Inside a switchgear cabinet, a withdrawable truck opens safety shutters through levers at its sides. This wall carries the right-hand lever pivots and screens an opening in the cabinet's side.

Datum: cabinet middle (x), frame front (y), floor (z).
- Side sheet: inner face at x 398, with a 170 × 200 mm opening at y 480 to 650, z 1290 to 1490. The opening must not lead into the truck bay.
- Fixing holes in the side sheet: 5 mm, at y 378 and 752, four heights from z 620 to 1550.
- Pivot plate: seated at x 369 on the bay side, with M6 threads at y 420 and 480, z 665 and 785.
- Load: each of two levers puts up to about 70 × (270 − 70) / 70 = 200 N on its pivot, taking 140 N for an open shutter as an estimate.
- Free space: y 360 to 775, z 570 to 1600.
- Yearly need: 300.

The pivot plate has to sit 29 mm inside the side sheet, and the opening behind it has to end in a closed space. A shallow box open toward the side sheet does both, with its end corners welded shut. It is cut and folded from 2 mm galvanised DX51D.

The face is 340 mm wide and 1026 mm high, which leaves 2 mm to the deck below and to the instrument box above. Front and rear walls run back to the side sheet and end in 30 mm lips with four rivet holes each.

The top and bottom are folded toward the side sheet as well and stop 0.2 mm short of it. Without them, a wire put through the side opening could pass through the 2 mm gaps over and under the face into the truck bay.

Folding alone does not close the box. The bends leave holes at its corners: a wire of about 2 mm would still pass at the four by the face, and one of about 1.5 mm at the four by the lips. Both ends are therefore welded to the front and rear walls along their full 29 mm depth, with the corners filled flush and the zinc made good.

Four 6.6 mm holes take the pivot plate's bolts from behind. Their 4 mm heads lie in the 27 mm deep cavity, so no bolt head stands in the levers' way.

CAD program (FreeCAD, mm):

```python
"""Right bay wall. x runs to the right from the side sheet's outer face, 400 from the cabinet's middle; y and z are the cabinet's."""

import FreeCAD as App
import Part
from FreeCAD import Vector
from math import sqrt

RIGHT = Vector(1, 0, 0)
WIDTH = 800
T = 2
BEND = 2 * T
HALF = WIDTH / 2
INNER = HALF - T
DECK_Z = 570
BAY_X, BAY_Y = 369, (395, 735)  # inner wall of the truck bay
BOX_Z = 1600
PIVOT_Y = 420
WEDGE_Z = 725
END_PLAY = 0.2
CLEAR = {6: 6.6}
RIVET_HOLE = 5


def spread(first, last, count):
    return [first + (last - first) * k / (count - 1) for k in range(count)]


def folded(path, t=T):
    """The section of a sheet folded at right angles. The path runs along the face that is outside at the first bend."""
    points = [Vector(*p) for p in path]
    ways = [(b - a).normalize() for a, b in zip(points, points[1:])]
    normal = ways[0].cross(ways[1])
    turns = [1 if a.cross(b).dot(normal) > 0 else -1 for a, b in zip(ways, ways[1:])]
    into = [normal.cross(w) for w in ways]
    edges = []
    for depth in (0, t):
        last = points[0] + into[0] * depth
        for k, turn in enumerate(turns):
            a, b = ways[k : k + 2]
            r = t + (t - depth if turn == turns[0] else depth)
            corner = points[k + 1] + (into[k] + into[k + 1]) * depth
            start, end = corner - a * r, corner + b * r
            middle = corner + (b - a) * (r * (1 - sqrt(0.5)))
            edges.append(Part.LineSegment(last, start).toShape())
            edges.append(Part.Arc(start, middle, end).toShape())
            last = end
        edges.append(Part.LineSegment(last, points[-1] + into[-1] * depth).toShape())
    edges.append(Part.LineSegment(points[0], points[0] + into[0] * t).toShape())
    edges.append(Part.LineSegment(points[-1], points[-1] + into[-1] * t).toShape())
    return Part.Face(Part.Wire(Part.sortEdges(edges)[0]))


def make_right_bay_wall():
    """Its two ends are folded to the side sheet. With their corners welded shut, the sheet's opening ends in a closed box and not in the truck's bay."""
    (front, rear), face, ends = BAY_Y, BAY_X + T - HALF, (DECK_Z + T, BOX_Z - T)
    gap, depth = T + END_PLAY, INNER - BAY_X - END_PLAY
    outer = face - T

    path = [(-T, front - 30), (-T, front + T), (face, front + T), (face, rear - T), (-T, rear - T), (-T, rear + 30)]
    wall = folded([(x, y, ends[0]) for x, y in path]).extrude(Vector(0, 0, ends[1] - ends[0]))

    for way, z in zip((-1, 1), ends):
        # room for the bend
        wall = wall.cut(Part.makeBox(2 * T, rear - front, BEND, Vector(outer, front, min(z, z - way * BEND))))
        # folded end, widened to the sides of the box past the bend
        y = front + BEND
        section = folded([(outer, y, z - way * 3 * T), (outer, y, z), (outer + depth, y, z)])
        flange = section.extrude(Vector(0, rear - front - 2 * BEND, 0))
        plate = Part.makeBox(depth - 2 * T, rear - front - 2 * gap, T, Vector(face + T, front + gap, min(z, z - way * T)))
        wall = wall.fuse(flange.fuse(plate)).removeSplitter()
        # welds along the front and rear walls, which fill the holes that the bends leave by the face and by the lips
        welds = []
        for inward, side in ((1, front), (-1, rear)):
            plan = [(outer, 0), (outer + BEND, 0), (outer + BEND, T / 2), (-T - BEND, T / 2), (-T, T / 2 - BEND), (-T, BEND), (outer, BEND)]
            corners = [Vector(x, side + inward * reach, z) for x, reach in plan]
            welds.append(Part.Face(Part.makePolygon(corners + corners[:1])).extrude(Vector(0, 0, -way * BEND)))
        wall = wall.fuse(welds).removeSplitter()

    rivets = [
        Part.makeCylinder(RIVET_HOLE / 2, 9, Vector(-9, y, z), RIGHT)
        for y in (front - 17, rear + 17)
        for z in spread(620, 1550, 4)
    ]
    pivot_bolts = [
        Part.makeCylinder(CLEAR[6] / 2, 3 * T, Vector(outer - T, PIVOT_Y + y, WEDGE_Z + z), RIGHT)
        for y in (0, 60)
        for z in (-60, 60)
    ]
    return wall.cut(rivets + pivot_bolts)


result = make_right_bay_wall()
Part.show(result)
```
